The round base of a robot arm has a hatch through which a fitter reaches a cable clamp. This part closes the hatch against dust and drips of glue in a dry factory. From the hatch's centre, the opening measures 100 × 52 mm, and the flat milled frame round it 131 × 69 mm with corner radii of 10 mm, which the part must not overhang. The frame has four M4 threads at ±57 mm across and ±24 mm up. Liquid gasket seals the joint at assembly. Nothing is hung on the part and no load passes through it; 1,200 are needed a year.

With no load to carry, and liquid gasket to fill the fine gaps between the screws, a flat plate will do. I laser-cut it from 1.9 mm DC01 sheet and paint it; there is no bend and no tool to pay for.

At 126 × 64 mm it overlaps the opening by 13 mm at the ends and 6 mm above and below. It stays 2.5 mm inside the frame along all four sides, so no edge stands over the casting. The corners have a 5 mm radius. Four 4.5 mm holes match the M4 threads and leave 0.25 mm of play each way for the position of the tapped holes. Their centres lie 6 mm from the short edges, which leaves 3.75 mm of metal outside each hole.

The model, in CadQuery:

```python
"""Drum cover."""

import cadquery as cq

DRUM_COVER = (126, 64, 5)
DRUM_COVER_SCREWS = (114, 48)
M4_CLEAR = 4.5
COVER_T = 1.9

length, width, radius = DRUM_COVER

result = (
    cq.Workplane("XY")
    .box(length, width, COVER_T, centered=(True, True, False))
    .edges("|Z")
    .fillet(radius)
    .faces(">Z")
    .workplane(origin=(0, 0, COVER_T))
    .rarray(*DRUM_COVER_SCREWS, 2, 2)
    .hole(M4_CLEAR)
)
```
